Four live M6 studs stand in the terminal box of an outdoor relay, their tips 5.5 mm below its rim, and the lid must close this box to IP65, be earthed through it and take a sealing wire. The rim is 69 × 122 mm outside, with M5 threads in corner posts on 58 × 111 mm centres, and carries a rubber gasket 2 mm thick and 3.5 mm wide, 67 × 120 mm outside, which passes 4.5 mm inside each screw's centre and should be squeezed to 1.6 mm. Beside one long edge a 12 mm round cap stands 44.5 mm out from the lid's centre and 35 mm along; 2,000 lids are wanted a year, from tools without slides.

The lid sets its own gasket squeeze. A recess 1.6 mm deep holds the rubber, and the four corners left standing rest on the box's posts. They are kept free of paint, so the same contact earths the lid.

It is pressure die cast in A380 aluminium and painted. The plan is 72 × 125 mm, which leaves 2.5 mm to the round cap. A hollow 4 mm deep thins the roof from 7 to 3 mm, and puts the metal 5.5 + 4 = 9.5 mm above the live studs.

The screws pass through corner bosses 11 mm tall. Their holes are cored and widen from 5.5 to 6.5 mm, so they need no drilling. The outer sides have 3 degrees of draft and the hollow 6, and the die needs no slides.

An eye 5 mm thick with a 3 mm hole takes the sealing wire. It stands at the middle of the long edge, clear of the cap.

The model, in build123d:

```python
"""Lid."""

from build123d import *

DIE_DRAFT = 3
EDGE = 1.5
ROOT = 2
GASKET_SET = 1.6
LID_SCREWS = (58, 111)
BOX_R = 5.5
BOX_WALL = 4.5
POST_R = 8
LID_R, LID_T, LID_BOSS, LID_HOLE = 7, 7, 11, 5.5
LID_WALL, LID_STOP = 3, 4  # the corners, left bare, bear on the box, earth the lid and limit the gasket's squeeze
EYE_X, EYE_D, EYE_HOLE, EYE_T = -37.5, 10, 3, 5
UP = (Align.CENTER, Align.CENTER, Align.MIN)
QUARTERS = [(1, 1), (-1, 1), (-1, -1), (1, -1)]
LID_CORNERS = [(i * LID_SCREWS[0] / 2, j * LID_SCREWS[1] / 2) for i, j in QUARTERS]


def outline(*points):
    """A polygon; a point's third number rounds that corner."""
    with BuildSketch() as sketch:
        Polygon(*[p[:2] for p in points], align=None)
        for p in points:
            if len(p) == 3:
                fillet(sketch.vertices().sort_by_distance((p[0], p[1], 0))[0], p[2])
    return sketch.sketch


def turned(*points):
    """An outline of (radius, height) revolved about Z."""
    with BuildPart() as part:
        with BuildSketch(Plane.XZ):
            add(outline(*points))
        revolve(axis=Axis.Z)
    return part.part


def drafted(sketch, height, angle):
    """A sketch extruded up or down from z = 0, its sides leaning in by angle."""
    with BuildPart() as part:
        extrude(sketch, height, dir=(0, 0, 1))
        draft(part.faces().filter_by(Axis.Z, reverse=True), Plane.XY, angle if height > 0 else -angle)
    return part.part


def box_corners(reach, post=None):
    """The box seen from above, so far outside its screws; with post, it passes that far inside them."""
    x, y = LID_CORNERS[0]
    corner = [(x + reach, y + reach, reach)]
    if post:
        corner = [(x + reach, y - post, ROOT), (x - post, y - post, 0.8 * post), (x - post, y + reach, ROOT)]
    return [(i * u, j * v, r) for i, j in QUARTERS for u, v, r in corner[::i * j]]


def box_plan(reach, post=None):
    return outline(*box_corners(reach, post))


with BuildPart() as lid:
    add(drafted(box_plan(LID_R), LID_T, DIE_DRAFT))
    fillet(lid.edges().group_by(Axis.Z)[-1], EDGE)
    with Locations(*LID_CORNERS):
        add(turned((0, 0), (LID_R + 0.2, 0), (LID_R - 0.4, LID_BOSS, 1), (0, LID_BOSS)))
    fillet(lid.edges(Select.NEW), 2.5)
    with BuildSketch():  # eye for a sealing wire
        SlotCenterPoint((EYE_X + 1, 0), (EYE_X, 0), EYE_D)
    extrude(amount=EYE_T, taper=DIE_DRAFT)
    with Locations((EYE_X, 0)):
        Cone(EYE_HOLE / 2, EYE_HOLE / 2 + 0.5, LID_T, align=UP, mode=Mode.SUBTRACT)
    add(drafted(box_plan(BOX_R - 0.3, LID_STOP), GASKET_SET, DIE_DRAFT), mode=Mode.SUBTRACT)
    add(drafted(box_plan(BOX_R - BOX_WALL, POST_R), LID_T - LID_WALL, 2 * DIE_DRAFT), mode=Mode.SUBTRACT)
    fillet(lid.edges(Select.LAST).group_by(Axis.Z)[-1], 1)
    with Locations(*LID_CORNERS):
        Cone(LID_HOLE / 2, LID_HOLE / 2 + 0.5, LID_BOSS, align=UP, mode=Mode.SUBTRACT)

result = lid.part
```
